Between a small servo motor and the strain-wave reducer of a robot's last joint, this piece centres one on the other and keeps the grease in. With z 0 at the back of the reducer's flange, the reducer has a 56 mm spigot 2 mm long and eight M4 screws on 65 mm that run on into the wrist; the motor's face must lie at z −10 and has a 30 mm pilot and two M4 screws on 46 mm, each at an angle midway between two of the reducer's; the wrist offers a seat 72.5 mm across and 5 mm deep, then a 56 mm bore. The joint peaks at 30 Nm, and the yearly need is 300.

The piece is a stepped disc, so it is turned from C45 bar and drilled. A 72 mm flange, 5 mm thick, is clamped between reducer and wrist by the reducer's own eight screws. Behind it a spigot 0.04 mm under 56 mm centres the whole drive in the wrist's bore.

In front, a 56 mm recess 2.2 mm deep takes the reducer's spigot without bottoming. A 30 mm bore takes the motor's pilot, and the web between is 7.8 mm thick, enough for the motor's M4 threads.

A small step at each mouth holds an O-ring of 1 mm cord. It is 0.75 mm deep, so the cord is squeezed by a quarter, and the faces still meet metal to metal. The motor's two M4 holes run through into the greased recess, outside the motor's O-ring, so their screws go in with thread-locker, which seals the threads. Between the front step and the 4.5 mm screw holes only 0.85 mm is left, which is a reason for steel.

CAD program (build123d, mm):

```python
"""J6 adapter."""

import math
from typing import NamedTuple
from build123d import *

LEAD_IN = 0.5
PLAY = 0.04  # comes off a pilot's diameter; at 56 mm, H7/g6 leaves 0.01 to 0.06
PITCH = {3: 0.5, 4: 0.7, 5: 0.8, 6: 1.0, 8: 1.25, 10: 1.5, 12: 1.75}
CLEAR = {3: 3.4, 4: 4.5, 5: 5.5, 6: 6.6, 8: 9, 10: 11}
COUNTERBORE = {3: 6.5, 4: 8, 5: 10, 6: 11}
DRILL_POINT = 140
WELL_SEAL = 136


class Motor(NamedTuple):
    """AC servo with brake and encoder. Its face is z = 0, its shaft points to +z; stator, brake and length are measured back from the face."""
    name: str
    frame: float
    corners: float
    pilot: float
    pcd: float
    screw: int
    screws: int
    flange: float
    shaft: float
    shaft_length: float
    key: float
    stator: float
    brake_d: float
    brake: float
    encoder_d: float
    length: float
    grams: tuple  # stator, rotor, brake, encoder


class Cup(NamedTuple):
    """Strain-wave unit for a motor's shaft. The back of its flange is z = 0, its output faces +z."""
    name: str
    d: float
    flange: float
    pcd: float
    screw: int
    screws: int
    pilot: float
    spigot: float
    hub: float  # the wave generator stands so far behind the flange
    body: float
    race: float
    out_d: float
    out: float
    out_pcd: float
    out_screw: int
    out_screws: int
    out_thread: float
    out_bore: float
    adapter_d: float
    adapter: float
    motor_face: float
    cord: float
    grams: tuple


MOTOR_100 = Motor("AC servo motor 220 V 100 W 0.32 Nm, 40 frame, oil seal, 24 V brake, 23-bit absolute encoder", 40, 54, 30, 46, 4, 2, 5, 8, 25, 3, 50, 38, 77, 36, 97, (320, 100, 170, 60))
CSG_32 = Cup("strain wave reducer CSG-32-120-2UH, crossed-roller output", 138, 12, 125, 6, 12, 113, 3, 5, 52, 96, 80, 57, 55, 10, 8, 15, 26, 138, 8, 12, 1.5, (1750, 870, 580))
CSG_14 = Cup("strain wave reducer CSG-14-80-2UH, crossed-roller output", 73, 7, 65, 4, 8, 56, 2, 7, 33, 42, 31, 34, 23, 4, 6, 8, 11, 72, 5, 10, 1, (380, 80, 60))


def polar(r, angle):
    return r * math.cos(math.radians(angle)), r * math.sin(math.radians(angle))


def ring(frame, pcd, count, start=0):
    return [frame * Pos(*polar(pcd / 2, start + 360 * k / count)) for k in range(count)]


WORLD = Location()


class Holes(NamedTuple):
    """Holes that run along each place's -z. kind: drill, flat, tap or ream; sink: a counterbore above the place (diameter, height)."""
    places: list
    d: float
    depth: float
    kind: str = "drill"
    sink: tuple = ()

    @property
    def drill(self):
        return {"tap": round(self.d - PITCH.get(self.d, 0) + 0.01, 1), "ream": round(self.d - 0.2, 1)}.get(self.kind, self.d)

    @property
    def drill_depth(self):
        return self.depth + {"tap": 2 * PITCH.get(self.d, 0), "ream": 1}.get(self.kind, 0)

    @property
    def point(self):
        return 0 if self.kind == "flat" else self.drill / 2 / math.tan(math.radians(DRILL_POINT / 2))


class Bore(NamedTuple):
    """A stepped bore along its place's -z: (diameter, depth) of each step. cored: the hole as cast."""
    place: Location
    steps: list
    cored: float

    def lead_in(self, k):
        d, depth = self.steps[k]
        above = self.steps[k - 1] if k else (math.inf, 0)
        return LEAD_IN * (depth - above[1] >= 3 and above[0] - d >= 3)


def tapped(places, size, depth):
    return Holes(places, size, depth, "tap")


def clearance(places, size, depth, sink=0):
    return Holes(places, CLEAR[size], depth + 1, sink=(COUNTERBORE[size], sink) if sink else ())


def profile(points):
    """A half section (r, z) for a revolve about Z."""
    points = [p for k, p in enumerate(points) if math.dist(p, points[k - 1]) > 1e-6]
    with BuildSketch(Plane.XZ) as half:
        with BuildLine():
            Polyline(points, close=True)
        make_face()
    return half.sketch


def broken(points, size=LEAD_IN):
    """The same anticlockwise half section with a chamfer on each square outside corner whose two sides are both over three times its size."""
    result = []
    for a, p, b in zip([points[-1], *points], points, [*points[1:], points[0]]):
        before, after = math.dist(a, p), math.dist(p, b)
        turn = ((p[0] - a[0]) * (b[1] - p[1]) - (p[1] - a[1]) * (b[0] - p[0])) / before / after
        if turn > 0.99 and p[0] > 0 and min(before, after) > 3 * size:
            result += [tuple(u + (v - u) * size / run for u, v in zip(p, q)) for q, run in ((a, before), (b, after))]
        else:
            result.append(p)
    return result


def revolved(points):
    with BuildPart() as solid:
        revolve(profile(points), Axis.Z)
    return solid.part


def cut(*features):
    """Feature: holes and bores."""
    for feature in features:
        if isinstance(feature, Bore):
            points, top, places = [(0, 0)], 0, [feature.place]
            for k, (d, depth) in enumerate(feature.steps):
                lead = feature.lead_in(k)
                points += [(d / 2 + lead, -top), (d / 2, -top - lead), (d / 2, -depth)]
                top = depth
            points.append((0, -top))
        else:
            r, core, places = feature.d / 2, feature.drill / 2, feature.places
            sink, height = feature.sink or (feature.d, 1)
            points = [(0, height), (sink / 2, height), (sink / 2, 0), (r, 0), (r, -feature.depth), (core, -feature.depth), (core, -feature.drill_depth), (0, -feature.drill_depth - feature.point)]
        tool = revolved(points)
        with Locations(places):
            add(tool, mode=Mode.SUBTRACT)


def motor_holes(motor, frame=WORLD):
    return ring(frame, motor.pcd, motor.screws, 45)


def flange_holes(unit, frame=WORLD):
    return ring(frame, unit.pcd, unit.screws, 180 / unit.screws)


def pilot_radius(seat):
    return (seat - PLAY) / 2


def adapter_section(unit, motor):
    """Holds the motor on the reducer. A step at each mouth takes an O-ring, squeezed by a quarter, so the grease stays between the motor's oil seal and the reducer's. The adapter of the larger CSG-32 has a third, on its rim."""
    bore, pilot, outside, recess = motor.pilot / 2, pilot_radius(unit.pilot), unit.adapter_d / 2, unit.pilot / 2
    groove, squeezed, floor, back = 1.4 * unit.cord, 0.75 * unit.cord, unit.spigot + 0.2, -unit.motor_face
    rim = [(outside, -groove), (WELL_SEAL / 2, -groove), (WELL_SEAL / 2, 0)] if unit is CSG_32 else [(outside, 0)]
    return broken([(bore, back + squeezed), (bore + groove, back + squeezed), (bore + groove, back), (pilot, back), (pilot, -unit.adapter), (outside, -unit.adapter), *rim,
                   (recess + groove, 0), (recess + groove, -squeezed), (recess, -squeezed), (recess, -floor), (bore, -floor)])


def adapter_holes(unit, motor):
    return [clearance(flange_holes(unit), unit.screw, unit.adapter),
            tapped(motor_holes(motor, Pos(0, 0, -unit.spigot - 0.2)), motor.screw, unit.motor_face - unit.spigot + 2)]


def turned(section, *holes):
    with BuildPart() as piece:
        revolve(profile(section), Axis.Z)
        cut(*holes)
    return piece.part


result = turned(adapter_section(CSG_14, MOTOR_100), *adapter_holes(CSG_14, MOTOR_100))
```
